Two foils and their paper are wound on this part to make a capacitor's roll. It stays inside and locates the roll at both ends.

- It stands on the can's floor; the ribs of the cover stop it 116.5 mm above.
- Lower end: a metal pin 10.1 mm across and 14 mm high, with a 0.8 mm root radius and a rounded tip.
- Upper end: a plastic peg that reaches 12 mm in, 10.2 mm across at the mouth and tapering 0.5° a side.
- Both must be tight, now and after years in hot glycol electrolyte.
- The pin is at cathode potential, and up to 440 V lies between it and the innermost foil.
- Outside diameter 16 mm at most, to leave room for foil.
- The roll weighs about 0.6 kg. −40 to 105 °C.
- No chlorides, which corrode the foil.
- 100,000 a year.

The core has to keep the foil off the pin, stay tight when wet and bring no chlorides. A tube wound from chloride-free kraft paper does this: it swells in the electrolyte and so grips harder. Soaked paper conducts, so it isn't the core that holds the 440 V but the oxide on the anode foil; the core keeps metal from touching metal.

The bore is 10 mm. That gives 0.1 mm of interference on the pin and up to about 0.2 mm on the peg, which paper can take up.

The wall is 2 mm, so the outside is 14 mm. It keeps the innermost foil 2 mm from the pin and leaves more room for foil than the 16 mm allowed.

The length is the full 116.5 mm, so the core stands between floor and ribs without end play. Both mouths are coned by 1 mm. The cone leads pin and peg in, and at the lower end it clears the pin's 0.8 mm root radius, so the tube sits flat on the floor.

The part in CadQuery (millimetres):

```python
"""Core. It stands between the floor and the cover's ribs."""

import cadquery as cq

RIB_BITE = 1.5  # into the paper margin, more than the lengths of roll and can scatter
EYE_D, CORE_T, EYE_LEAD = 10, 2, 1
ROLL_H = 118


def make_ring(bore, wall, height):
    return cq.Workplane("XY").circle(bore / 2 + wall).circle(bore / 2).extrude(height)


core = (
    make_ring(EYE_D, CORE_T, ROLL_H - RIB_BITE)
    .edges("%CIRCLE")
    .edges(cq.selectors.RadiusNthSelector(0))
    .chamfer(EYE_LEAD)
)

result = core
```
